An 800 mm saw blade is clamped between two flanges, and this is the loose outer one, which comes off at every blade change. Measure from the blade's outer face, outward.

The inner flange's spigot, 49.96 mm across, stands out 8 mm. A 10 mm drive pin at 52 mm radius stands out 9.5 mm. An M30 stud on the axis takes a nut 46 mm across flats. The inner flange grips the blade on a ring from 150 to 188 mm diameter, and yours must press exactly opposite.

The guard's side plates come within 114 mm of the axis, and the deepest cut leaves 121 mm between axis and road. The blade carries 205 N m. It will be dropped on concrete, hosed down and left wet. 120 a year.

This is a simple disc with no hub, so it is turned from a slice of C45 bar, without a pattern, and zinc plated. Steel also survives being dropped.

At 190 mm it matches the inner flange and comes straight off past the guard. The face is relieved by 1.5 mm inside 150 mm, so it presses only on the outer ring. It is 18 mm thick out to 120 mm diameter, where the nut bends it most, and tapers to 7 mm at the rim.

A 50 mm recess centres it on the spigot. The recess is 9.5 mm deep for a spigot of 8, so the nut always clamps the blade and never bottoms on the spigot. The pin's hole, 10.5 mm wide and 11 deep, leaves the same 1.5 mm. Under the nut there remain 8.5 mm of steel round a 31 mm hole for the stud.

The part in CadQuery (millimetres):

```python
"""Outer flange."""

import cadquery as cq

LEAD = 1  # lead-in chamfer of bores, spigots and shaft ends
SHAFT_D = 50
FLANGE_D, FLANGE_T, FLANGE_RIM, FLANGE_FLAT, FLANGE_RELIEF = 190, 18, 7, 120, (150, 1.5)
DRIVE_PIN = (10, 32)
DRIVE_PIN_R = 52
SPIGOT_NOSE = 8  # beyond the blade, for the outer flange
STUD_D = 30


def half(points, x=0):
    """The half section of a round piece, from (radius, z) points."""
    return cq.Workplane("XZ", origin=(x, 0, 0)).polyline(points).close()


FLANGE_FACE = [
    (SHAFT_D / 2 + LEAD, FLANGE_RELIEF[1]),
    (FLANGE_RELIEF[0] / 2 - FLANGE_RELIEF[1], FLANGE_RELIEF[1]),
    (FLANGE_RELIEF[0] / 2, 0),
    (FLANGE_D / 2 - LEAD, 0),
    (FLANGE_D / 2, LEAD),
]
FLANGE_BACK = [(FLANGE_D / 2, FLANGE_RIM), (FLANGE_FLAT / 2, FLANGE_T)]
DRIVE_PIN_DEPTH = 11
OUTER_FLANGE_BORE = [
    (STUD_D / 2 + 0.5, FLANGE_T),
    (STUD_D / 2 + 0.5, SPIGOT_NOSE + 1.5),
    (SHAFT_D / 2, SPIGOT_NOSE + 1.5),
    (SHAFT_D / 2, FLANGE_RELIEF[1] + LEAD),
]

flange = half(FLANGE_FACE + FLANGE_BACK + OUTER_FLANGE_BORE).revolve(360, (0, 0, 0), (0, 1, 0))
pin_hole = half(
    [
        (0, 0),
        (DRIVE_PIN[0] / 2 + 0.25, 0),
        (DRIVE_PIN[0] / 2 + 0.25, DRIVE_PIN_DEPTH),
        (0, DRIVE_PIN_DEPTH + 3.15),
    ],
    x=DRIVE_PIN_R,
).revolve(360, (0, 0, 0), (0, 1, 0))

result = flange.cut(pin_hole)
```
